The wheels of a delivery robot are to show a plain, closed face. This part covers the rim's openings, bolts and nut.

Datum: the end face of the wheel's shaft, on its axis; depths run inward.

- Fixing: one M8 thread in the shaft's end. Its screw also holds a cap, 100 across, which presses on this part.
- Shaft nut: 24 across flats, its top 0.4 deep.
- Wheel bolts: heads within a radius of 60, 13.6 deep.
- Rim: its outer flange is a flat ring from radius 123 to 141, 9.75 deep. Cover it as far as possible, but don't reach beyond it.
- Outward room: 5 mm beyond the shaft's end.
- Washed with a hose, splashed, knocked by shoes; up to 270 rpm.
- 1,200 a year.

One screw in the middle holds a cover 281 mm across, so the centre must seat firmly and the edge must not touch first. The middle is flat out to a radius of 56, under the cap, and rests on the shaft's end. The edge turns in to a depth of 9.25, which leaves 0.5 mm to the rim.

A flat disc of this size would flutter and dent. Between radius 113 and 118 I set a step 3 mm deep, and with the turned edge it makes two stiff rings near the outside, where a shoe hits.

The shape is round and shallow, so it is spun over a mandrel from 1.2 mm 5052 aluminium. A pressing die would be hard to justify for 1,200 a year, and the mandrel is a simple turned block. The alloy stands up to washing, and is painted.

The hole is 9 mm for the M8 screw. The face stands only 1.2 mm beyond the shaft's end.

The model, in OpenSCAD:

```openscad
// Wheel disc. The plain face of a wheel; z points into the wheel.

$fn = 360;

WHEEL_X = 372;
RIM_W = 63.5;
CLEAR_8 = 9;  // clearance hole for M8
SHAFT_END_X = 420;
COVER_D = 282;
COVER_T = 1.2;
CAP_D = 100;
BEND_STEPS = 8;  // facets in each bend

function unit(v) = v / norm(v);
function left_of(v) = [-v.y, v.x];

// Points of the arc that rounds corner p between its neighbours a and b.
function corner(a, p, b, r) =
    r == 0 ? [p] :
    let (
        way = unit(p - a),
        next = unit(b - p),
        turn = atan2(cross(way, next), way * next),
        side = sign(turn),
        heading = atan2(way.y, way.x),
        centre = p - way * r * tan(abs(turn) / 2) + side * r * left_of(way)
    )
    [for (i = [0 : BEND_STEPS])
        let (h = heading + turn * i / BEND_STEPS)
        centre + side * r * [sin(h), -cos(h)]];

// A polygon; each corner takes its third number as radius.
module outline(points) {
    n = len(points);
    xy = [for (p = points) [p.x, p.y]];
    polygon([for (i = [0 : n - 1])
        each corner(xy[(i + n - 1) % n], xy[i], xy[(i + 1) % n], points[i][2])]);
}

function bend_radius(t) = t < 2.5 ? t : 1.5 * t;

// Section of a folded sheet: one face follows the path, the metal lies to its left.
module folded(path, t) {
    last = len(path) - 1;
    ways = [for (i = [0 : last - 1]) unit(path[i + 1] - path[i])];
    left = [for (way = ways) left_of(way)];
    other = [for (i = [0 : last])
        let (a = left[max(i - 1, 0)], b = left[min(i, last - 1)])
        path[i] + (a + b) * t / (1 + a * b)];
    outer = [for (i = [0 : last])
        i > 0 && i < last ? cross(ways[i - 1], ways[i]) > 0 : false];
    function radius(i, side) =
        i == 0 || i == last ? 0 : bend_radius(t) + (outer[i] == side ? t : 0);

    outline(concat(
        [for (i = [0 : last]) [path[i].x, path[i].y, radius(i, true)]],
        [for (i = [last : -1 : 0]) [other[i].x, other[i].y, radius(i, false)]]
    ));
}

// Inner face of the wheel disc as [r, depth below its middle].
deep = SHAFT_END_X - WHEEL_X - RIM_W / 2 - 7;
cover_line = [
    [CLEAR_8 / 2, 0],
    [CAP_D / 2 + 6, 0],
    [COVER_D / 2 - 28, 1],
    [COVER_D / 2 - 23, 4],
    [COVER_D / 2 - 10, 4.5],
    [COVER_D / 2 - 1, deep]
];

module cover() {
    rotate_extrude()
        folded([for (i = [len(cover_line) - 1 : -1 : 0]) cover_line[i]], COVER_T);
}

cover();
```
